A moulded hood covers the electronics at each end of a spraying drone. Each hood's roof needs two firm supports that also hold it down.

Heights are from the deck's top face:
- Below: the deck is 3 mm thick with a 6.6 mm hole. Under it is an M6 thread, 12 mm deep, in a frame block. The support should clamp the deck to the block.
- Above: the roof's outer face is at 51 mm. The roof is 2.5 mm thick with a 9.4 mm hole. An M6 × 12 screw with a 12 mm washer, 1.6 mm thick, goes in from outside.
- The plastic roof must not be crushed when that screw is tightened.
- The hood comes off often for service; the support must stay put.
- Outdoors, with spray and washing. 1,200 a year.

Everything here is round and on one axis, so I turn it from 12 mm 6061-T6 bar in one piece.

The lower end is an M6 stud, 12 mm long. After the 3 mm deck it has 9 mm in the block, and a 4.6 mm relief lets the 12 mm shoulder seat flat on the deck.

At 48.5 mm the post steps down to a 9 mm spigot that rises 2.5 mm through the roof's hole. The roof rests on the step, and the washer lands on the spigot's end at 51 mm. The screw's load goes into metal, while the roof is held but not squeezed.

The top thread is 13 mm deep; the screw reaches 10.4 mm past its washer. A 3 mm cross hole at 22 mm takes a tommy bar, but the post must not be tightened hard: in the 4.6 mm relief the aluminium yields at about 4 N m. The stud gets medium threadlocker and 3 N m, and the top screw only 2 N m, so the post stays put when that screw is undone.

The model, in build123d:

```python
"""Hood post. The hood lies on its shoulder, and its spigot takes the screw's load."""

from math import acos, sin, tan
from build123d import *

LEAD_IN = 0.5
FRAME_Z = 486
BOX_H = 60
DECK_T = 3
DECK_Z = FRAME_Z + BOX_H / 2
DECK_TOP = DECK_Z + DECK_T
POST_D, POST_SPIGOT = 12, 9
HOOD_WALL = 2.5
HOOD_TOP = 570
POST_H = HOOD_TOP - DECK_TOP
CUT = Mode.SUBTRACT
LOW = (Align.CENTER, Align.CENTER, Align.MIN)


def rod(d, z0, z1, mode=Mode.ADD):
    with Locations((0, 0, min(z0, z1))):
        Cylinder(d / 2, abs(z1 - z0), align=LOW, mode=mode)


def holes(places, d, z0, z1, plane=Plane.XY):
    with Locations(plane), Locations(*places):
        rod(d, z0, z1, CUT)


def outline(corners):
    """A flat face through corners (x, y) or (x, y, radius)."""
    edges, ends = [], []
    for before, corner, after in zip([corners[-1], *corners], corners, [*corners[1:], corners[0]]):
        at = Vector(corner[:2])
        if len(corner) == 2:
            ends.append((at, at))
            continue
        back, on = (Vector(before[:2]) - at).normalized(), (Vector(after[:2]) - at).normalized()
        half = acos(back.dot(on)) / 2
        ends.append((at + back * corner[2] / tan(half), at + on * corner[2] / tan(half)))
        edges.append(Edge.make_three_point_arc(ends[-1][0], at + (back + on).normalized() * corner[2] * (1 / sin(half) - 1), ends[-1][1]))
    edges += [Edge.make_line(a[1], b[0]) for a, b in zip(ends, [*ends[1:], ends[0]]) if (a[1] - b[0]).length > 1e-6]
    return Face(Wire(edges))


def turned(corners, mode=Mode.ADD):
    """Revolves corners (diameter, z) or (diameter, z, radius) about z."""
    revolve(Plane.XZ * outline([(c[0] / 2, *c[1:]) for c in corners]), Axis.Z, mode=mode)


POST_CROSS, TOMMY_D = 22, 3  # a cross hole for a tommy bar

shoulder = POST_H - HOOD_WALL
with BuildPart() as p:
    turned([(0, -12), (5, -12), (6, -11.5), (6, -2), (4.6, -2), (4.6, 0), (POST_D, 0), (POST_D, shoulder), (POST_SPIGOT, shoulder), (POST_SPIGOT, POST_H - LEAD_IN), (POST_SPIGOT - 1, POST_H),
            (6, POST_H), (6, POST_H - 13), (0, POST_H - 13)])
    holes([(0, POST_CROSS)], TOMMY_D, -POST_D, POST_D, Plane.XZ)

result = p.part
```
